Job: carry and drive one rear wheel of a sewer inspection crawler, through the wall of its sealed hull. Distances count outward from the side face of the hull's body.

- Inner ball bearing: bore 8, from -30.2 to -25.2, then a loose spacer to -15.2.
- Bevel wheel from -15.2 to -6 and spur gear from -5.9 to -0.5, both with hexagon bores 9 mm across flats.
- Outer ball bearing: bore 17, from 0 to 5.
- Two lip seals for a 17 mm shaft, from 6 to 12. Their free lips measure 16.4 and must survive assembly.
- Wheel hub: clamped on the end face at 13 by an M6 bolt at 6 N m, with a hexagon stub 10 mm across flats and 4 long.
- 2.5 N m at peak, 80 rpm, 40 N at the tread of a 130 mm wheel.
- Grit and sewage outside; 240 needed a year.

The seals decide the material. Grit under a lip wears a groove in soft steel, so I take 420 stainless, harden the 17 mm track by induction to 50 HRC and grind it without lead. The rest is turned, with milled flats.

The diameters step up from the inner end as far as the collar: an 8 mm journal, a hexagon for both gears, a 19 mm collar 0.5 mm thick between the spur gear and the outer bearing, then the track. Everything inside the hull slides on from the inner end.

The outer end tapers at 25 degrees to 15.6 mm, below the lips' 16.4, so they ride up without being cut.

A broached socket 4.3 mm deep takes the hub's stub, with the M6 thread behind it. The thread's bottom reaches into the gear hexagon, which is the weakest section: 2.5 N m on 8.9 mm with a 6 mm hole is about 23 MPa in shear, and 40 N sideways at the tread adds less than 50 MPa in bending.

CAD program (build123d, mm):

```python
"""Rear axle."""

from functools import cache
from math import radians, tan
from build123d import *

LEAD = 0.3  # lead-in of bores and shaft ends
SEAL_RAMP = (1.5, 25)
END_PLAY = 0.15  # of every shaft that lies between two bearings
PITCH = {1.6: 0.35, 2: 0.4, 2.5: 0.45, 3: 0.5, 4: 0.7, 5: 0.8, 6: 1}
BOLT_M = 6
BODY_HALF = 31
PILLAR_HALF = 5.8
GEAR_BAY_X = 25
GEAR_PLAY = 0.5
INNER_BEARING = (8, 16, 5)
AXLE_SEAL = 17, 23, 3  # two lip seals back to back, with grease between them: one faces the water, one the gas
AXLE_COLLAR = 19
GEAR_HEX = 9
GEAR_HEX_D = 10.1
GEAR_HEX_PLAY = 0.08
SEAT_AF = 10
SEAT_L = 4
SEAT_PLAY = 0.05
SEAT_DEPTH, SEAT_PILOT = SEAT_L + 0.3, SEAT_L + 0.8
AXLE_END = 44  # from the crawler's middle, so 13 from the body's side face; with small wheels, whose webs add 3 a side, the crawler is 94 wide over both, and enters a 100 mm pipe once the loop on its lid is off
CROWN_FRONT = 15.8
AXLE_TRACK = (AXLE_SEAL[0], AXLE_END - BODY_HALF)


def axle_rounds(driven):
    start = (PILLAR_HALF if driven else GEAR_BAY_X) - INNER_BEARING[2] - BODY_HALF
    hexagon_from = (CROWN_FRONT if driven else GEAR_BAY_X) + 2 * END_PLAY - BODY_HALF
    return start, [(INNER_BEARING[0], hexagon_from), (GEAR_HEX_D, -GEAR_PLAY), (AXLE_COLLAR, 0), AXLE_TRACK]


def stepped(start, rounds, inside=False, lead=LEAD):
    """The (radius, z) corners of a row of diameters, with a lead-in on every edge that stands out."""
    way, points = -1 if inside else 1, []
    for k, (d, end) in enumerate(rounds):
        begin = rounds[k - 1][1] if k else start
        before, after = (way * (d - rounds[n][0]) / 2 if 0 <= n < len(rounds) else 1 for n in (k - 1, k + 1))
        first, last = (min(lead, step / 3, (end - begin) / 4) for step in (before, after))
        points += [(d / 2 - way * first, begin), (d / 2, begin + first)] if before > 0 else [(d / 2, begin)]
        points += [(d / 2, end - last), (d / 2 - way * last, end)] if after > 0 else [(d / 2, end)]
    return points


def ramp(d, end, size=SEAL_RAMP):
    """The two corners of a seal's lead-in on a round that ends there, away from the origin."""
    length, angle = size
    return [(d / 2, end - (length if end > 0 else -length)), (d / 2 - length * tan(radians(angle)), end)]


def ramp_room(d, end, size=SEAL_RAMP):
    """What that lead-in takes away."""
    return spun(*ramp(d, end, size), (d / 2, end))


def half_section(points):
    with BuildSketch(Plane.XZ) as section:
        Polygon(*points, align=None)
    return section.sketch


def turned(outside, hollow=None):
    """The half section of a turned piece."""
    inner = stepped(*hollow, inside=True) if hollow else [(0, outside[0]), (0, outside[1][-1][1])]
    return half_section(stepped(*outside) + inner[::-1])


def spun(*points):
    with BuildPart() as solid:
        revolve(half_section(points), Axis.Z)
    return solid.part


def point_of(d):
    return d / 2 * tan(radians(20))


@cache
def seat(d, depth, lead=LEAD):
    """A flat-bottomed bore with a lead-in."""
    return spun((0, 0), (d / 2 + lead, 0), (d / 2, -lead), (d / 2, -depth), (0, -depth))


@cache
def drilled(d, depth):
    return spun((0, 0), (d / 2, 0), (d / 2, -depth), (0, -depth - point_of(d)))


def tap_drill(d, depth, pitch=None):
    """Diameter and depth of the hole under a blind thread."""
    pitch = pitch or PITCH[d]
    return d - pitch, depth + 1.6 * pitch


@cache
def tapped(d, depth, pitch=None):
    core, deep = tap_drill(d, depth, pitch)
    return spun((0, 0), (d / 2, 0), (d / 2, -depth), (core / 2, -depth), (core / 2, -deep), (0, -deep - point_of(core)))


THREAD = dict(plate=5.8, lid=4.8, block=4.8, post=5.2, pillar=7.2, floor=4.2, cap=6.6, spigot=5.9, cover=5.8, loop=4.4, base=6.8, axle=14.4, valve=8.5,
              face=5, module=3.1, dump=5.6, cheek=4.5, ring=4.3, board=3.1, trunnion=5.7)  # depths


def hexagon(across, corner=0):
    with BuildSketch() as flats:
        RegularPolygon(across / 2, 6, major_radius=False)
        if corner:
            fillet(flats.vertices(), corner)
    return flats.sketch


def slab(plane, outline, thickness):
    """An outline on that plane, drawn out along the plane's normal."""
    with BuildPart() as solid:
        extrude(plane * outline, thickness, dir=plane.z_dir)
    return solid.part


def room_round(outline, low, high):
    """What is cut away round an outline, between two heights."""
    with BuildPart() as room:
        with BuildSketch(Plane.XY.offset(low)):
            Circle(outline.bounding_box().diagonal)
            add(outline, mode=Mode.SUBTRACT)
        extrude(amount=high - low)
    return room.part


def key_socket(across, depth, pilot):
    """The room of a broached hexagon socket, with its lead-in and the drilled hole that takes the chips."""
    with BuildPart() as socket:
        add([seat(across, depth), drilled(across, pilot), slab(Plane.XY, hexagon(across + SEAT_PLAY), -depth)])
    return socket.part


driven = True

start, rounds = axle_rounds(driven)
ends = [end for _, end in rounds]
with BuildPart() as axle:
    revolve(turned((start, rounds)), Axis.Z)
    add(room_round(hexagon(GEAR_HEX - GEAR_HEX_PLAY), *ends[:2]), mode=Mode.SUBTRACT)
    add(ramp_room(*AXLE_TRACK), mode=Mode.SUBTRACT)
    with Locations((0, 0, ends[-1])):
        add([key_socket(SEAT_AF, SEAT_DEPTH, SEAT_PILOT), tapped(BOLT_M, THREAD["axle"])], mode=Mode.SUBTRACT)

result = axle.part
```
